The battery of our garden robot sits in a bay that opens downward. I need the door that closes it and carries the battery.

Datum: centre of the bay's mouth, on the flat face round it; X across, Y along, Z up into the bay.

- Mouth: 48 x 160 mm, corners R5.
- Six 3.5 mm thread-forming screws go up into the face at X ±33.5, Y 0 and ±66.
- A foam gasket, 3 mm thick and 5 mm wide, surrounds the mouth and must end up 2 mm thick.
- Battery: 42 x 130 mm, 0.45 kg, Y −77 to +53, underside at Z +2. A foam pad 20 x 80 x 6 mm goes under it, squeezed to 4 mm. The rest of the bay is for its plug.
- Room: 39 mm toward the tail, 90 mm each way along Y.

Carton drops reach 40 g, so the battery pushes with 177 N. It faces wet grass and water jets, and owners will open it. 20,000 a year.

The door has to press evenly on soft foam and catch a heavy pack. A moulded ABS plate, 76 x 174 x 3.5 mm, does both. The pad is 20 mm wide, so 177 N bend the plate with 177 x (67 / 4 - 20 / 8) = 2,520 N mm, or 15 MPa if only the pad's 80 mm carry it.

Six bosses, 2 mm high, meet the face round the bay. However hard an owner turns the screws, the gasket stops at 2 mm.

A low wall, 8 mm high and 0.5 mm inside the mouth, finds the opening by itself and makes a tray for the battery. Inside, it is 42.6 mm wide at its foot for the 42 mm pack. A cross rib stands 0.3 mm from the pack's end, so the pack can't slide into the room for the plug. The walls taper to leave the mould.

The part in CadQuery (millimetres):

```python
"""Hatch. The centre of the bay's mouth, on the flat face round it, lies at X -51, Y 0, Z 66 here; the tail is toward -X."""

import cadquery as cq

MID = (3.5, 13, 2.8, 3.9, 7)
CLEAR = 3
BOSS = 4


def oblong(x0, x1, y0, y1, radius, z):
    """A rectangle with rounded corners, lying at height z."""
    sketch = cq.Sketch().rect(x1 - x0, y1 - y0).vertices().fillet(radius)
    return cq.Workplane("XY", origin=((x0 + x1) / 2, (y0 + y1) / 2, z)).placeSketch(sketch)


TUB_FLOOR = 66
BAY = (-75, -27, -80, 80)
BAY_CORNER = 5
HATCH_SCREWS = [(x, y) for x in (-84.5, -17.5) for y in (-66, 0, 66)]
HATCH_WALL = 3.5
GASKET_SET = 2
PACK = (42, 130, 68)
PACK_Z = 68
PACK_Y = -12


def make_hatch():
    top, (x0, x1, y0, y1), end = TUB_FLOOR - GASKET_SET, BAY, PACK_Y + PACK[1] / 2 + 1.3
    height = PACK_Z + 4 - top

    plate = oblong(x0 - 14, x1 + 14, y0 - 7, y1 + 7, 8, top - HATCH_WALL).extrude(HATCH_WALL)
    bosses = (
        cq.Workplane("XY", origin=(0, 0, top))
        .pushPoints(HATCH_SCREWS)
        .circle(MID[BOSS] / 2)
        .extrude(GASKET_SET, taper=3)
    )

    # spigot, and tray for the pack
    spigot = oblong(x0 + 0.5, x1 - 0.5, y0 + 0.5, y1 - 0.5, BAY_CORNER - 0.5, top).extrude(height, taper=2)
    tray = oblong(x0 + 2.7, x1 - 2.7, y0 + 2.7, y1 - 2.7, BAY_CORNER - 2.7, top).extrude(height, taper=-1)

    rib = (
        cq.Workplane("XY", origin=((x0 + x1) / 2, end, top))
        .rect(x1 - x0 - 4, 2)
        .extrude(PACK_Z + 3 - top, taper=0.6)
    )
    holes = (
        cq.Workplane("XY", origin=(0, 0, top - HATCH_WALL))
        .pushPoints(HATCH_SCREWS)
        .circle(MID[CLEAR] / 2)
        .extrude(TUB_FLOOR + 1 - top + HATCH_WALL)
    )
    return plate.union(bosses).union(spigot.cut(tray)).union(rib).cut(holes)


result = make_hatch()
```
